A small quadcopter lands, often hard, on four feet, one under each motor pad, and the lowest screw head on its body hangs 4.3 mm below the pads' undersides. Measured outward from the motor axis, the pad is 2.5 mm thick, 14 mm wide from -5 to 7.4 mm, narrowed to 7.8 mm at -7.3 mm and pointed at 12 mm, with a V-shaped slot 1.8 mm wide from 6.2 mm out and 4 mm either side to 8.8 mm out on the centreline, and a shallow notch in each side that is 6.1 mm from the centreline between -1.3 and 2.9 mm. Four M2 x 6 screws on a 9 mm circle, at 45 degrees to the pad's centreline, come up through foot and pad and must enter the motor by 2 mm; the foot should stay on by itself while the motor is off, take 60 N on gravel and concrete, and be cheap at 8,000 a year.

Gravel and hard landings call for something tough and soft, so the foot is TPU, and 8,000 a year carry an injection mould.

It is 5 mm high, which keeps the lowest screw head 0.7 mm off flat ground. The outline follows the pad and tapers by 2 degrees to leave the mould.

The screws set the web under the pad: 6 mm less 2.5 mm of pad and 2 mm in the motor leaves 1.5 mm. TPU creeps under the screw heads, so the screws lose their preload in time and, if dry, could shake out in flight. They therefore go in with threadlocker on the motor's threads, which keeps them from turning when the preload has dropped. Below the web the foot is hollow, with a rim of about 1 mm, so the screw heads sit well above the ground and little material is used.

With the motor off, a V-shaped rib holds the foot. It is 2.1 mm wide in the 1.8 mm slot, with a chamfer to start it, and 2.3 mm high, so it stays 0.2 mm below the pad's upper face and can't lift the motor. Two lugs in the side notches help to keep the foot from turning.

The rib, the lugs and the screw holes have 1 degree of draft, because TPU clings to a mould and straight sides would drag. The rib narrows from 2.1 mm at its root to 2.0 mm below the chamfer, and still grips in the slot. The holes are 2.2 mm wide at the pad and widen downward, the way their pins are drawn.

The part in FreeCAD (millimetres):

```python
"""Guard. A foot under the motor pad, about the motor axis, hollow round the screw heads. Its rib is pressed into the chevron slot.

X runs outward from the motor axis. z = 0 is the ground, and the pad's underside lies at z = 5.
"""

import math

import FreeCAD as App
import Part
from FreeCAD import Vector

GUARD_H = 5
SQUEEZE = 0.3  # interference of the rib, which is pushed into the slot by hand
DRAFT = 1
LEAN = 0.0175  # the tangent of DRAFT
CUT_PLAY = 0.1  # off each end of a lug, along the bottom of its notch
LEAD_IN = 0.3
M2_CLEAR = 2.2
MOTOR_PCD = 9
SHANK_HALF, PAD_HALF = 3.9, 7
PAD_NECK, PAD_HEEL, PAD_SHOULDER, PAD_TIP = -7.3, -5, 7.4, 12  # from the motor axis
PAD_NOTCH = [(-2.4, PAD_HALF, 0.5), (-1.3, 6.1, 1.5), (2.9, 6.1, 1.5), (4.4, PAD_HALF, 0.5)]
CHEVRON_END, CHEVRON_APEX = (6.2, 4), 8.8
CHEVRON_W = 1.8
GUARD_DRAFT, GUARD_CHAMFER, GUARD_RIB_H, LUG_U = 2, 0.4, 2.3, (-1.9, 3.7)
GUARD_WEB, GUARD_RIM = 1.5, 1.2  # an M2x6 screw reaches 2 into the motor


def rounded(corners, z, inset=0, radius=0):
    """A wire at height z round the convex outline (x, y), moved in by inset, with its corners rounded."""
    points = [Vector(x, y, z) for x, y in corners]
    rounds = []
    for before, point, after in zip(points[-1:] + points[:-1], points, points[1:] + points[:1]):
        a = (before - point).normalize()
        b = (after - point).normalize()
        inward = (a + b) * (1 / a.cross(b).Length)  # to 1 inside both sides
        corner = point + inward * inset
        reach = radius * inward.dot(a)
        middle = corner + inward * radius - (a + b).normalize() * radius
        rounds.append((corner + a * reach, middle, corner + b * reach))
    if not radius:
        sharp = [start for start, _, _ in rounds]
        return Part.makePolygon(sharp + sharp[:1])
    edges = []
    for (start, middle, end), (following, _, _) in zip(rounds, rounds[1:] + rounds[:1]):
        edges.append(Part.Arc(start, middle, end).toShape())
        edges.append(Part.LineSegment(end, following).toShape())
    return Part.Wire(edges)


def tapered(corners, z, height, taper, inset=0, radius=0):
    """A solid from the outline at z, narrowing by the taper angle over the height, up or down."""
    shrink = abs(height) * math.tan(math.radians(taper))
    end_radius = radius - shrink if radius else 0
    return Part.makeLoft([
        rounded(corners, z, inset, radius),
        rounded(corners, z + height, inset + shrink, end_radius),
    ], True, True)


def across(corners):
    """The same corners across the X axis, in the order that carries an outline on."""
    return [(x, -y) for x, y in reversed(corners)]


def chevron(width, z):
    """The outline of the slot near the arm's tip, about the motor axis."""
    end_u, end_v = CHEVRON_END
    r = width / 2
    end, apex = Vector(end_u, end_v, z), Vector(CHEVRON_APEX, 0, z)
    along = (apex - end).normalize()
    out = Vector(-along.y, along.x, 0)

    def other(p):
        return Vector(p.x, -p.y, p.z)

    outer_end, outer_apex = end + out * r, apex + out * r
    inner_end, end_tip = end - out * r, end - along * r
    inner_apex = Vector(CHEVRON_APEX - r / out.x, 0, z)
    return Part.Wire([
        Part.LineSegment(outer_end, outer_apex).toShape(),
        Part.Arc(outer_apex, apex + Vector(r, 0, 0), other(outer_apex)).toShape(),
        Part.LineSegment(other(outer_apex), other(outer_end)).toShape(),
        Part.Arc(other(outer_end), other(end_tip), other(inner_end)).toShape(),
        Part.LineSegment(other(inner_end), inner_apex).toShape(),
        Part.LineSegment(inner_apex, inner_end).toShape(),
        Part.Arc(inner_end, end_tip, outer_end).toShape(),
    ])


side = [(PAD_NECK, SHANK_HALF), (PAD_HEEL, PAD_HALF), (PAD_SHOULDER, PAD_HALF)]
corners = [*side, (PAD_TIP, 0), *across(side)]
lug_v = PAD_NOTCH[1][1]
lug = [(LUG_U[0], PAD_HALF), (PAD_NOTCH[1][0] + CUT_PLAY, lug_v), (PAD_NOTCH[2][0] - CUT_PLAY, lug_v), (LUG_U[1], PAD_HALF)]

guard = tapered(corners, GUARD_H, -GUARD_H, GUARD_DRAFT, radius=1)
guard = guard.makeChamfer(GUARD_CHAMFER, [e for e in guard.Edges if e.CenterOfMass.z < 0.01])

rib_w, grip_h = CHEVRON_W + SQUEEZE, GUARD_RIB_H - LEAD_IN
grip_w = rib_w - 2 * grip_h * LEAN  # where the chamfer begins
sections = [(0, rib_w), (grip_h, grip_w), (GUARD_RIB_H, grip_w - 2 * LEAD_IN)]
# the rib, with its draft and its chamfer
rib = Part.makeLoft([chevron(width, GUARD_H + z) for z, width in sections], True, True)
lugs = [tapered(outline, GUARD_H, GUARD_RIB_H, DRAFT) for outline in (lug, across(lug))]
guard = guard.fuse([rib, *lugs]).removeSplitter()

hollow = tapered(corners, GUARD_H - GUARD_WEB, GUARD_WEB - GUARD_H, -DRAFT, inset=GUARD_RIM, radius=1)
guard = guard.cut(hollow)
for angle in (45, 135, 225, 315):
    # Widens downward, as the hollow does
    centre = App.Rotation(Vector(0, 0, 1), angle).multVec(Vector(MOTOR_PCD / 2, 0, 0))
    guard = guard.cut(Part.makeCone(M2_CLEAR / 2 + GUARD_H * LEAN, M2_CLEAR / 2, GUARD_H, centre))

result = guard.removeSplitter()
Part.show(result)
```
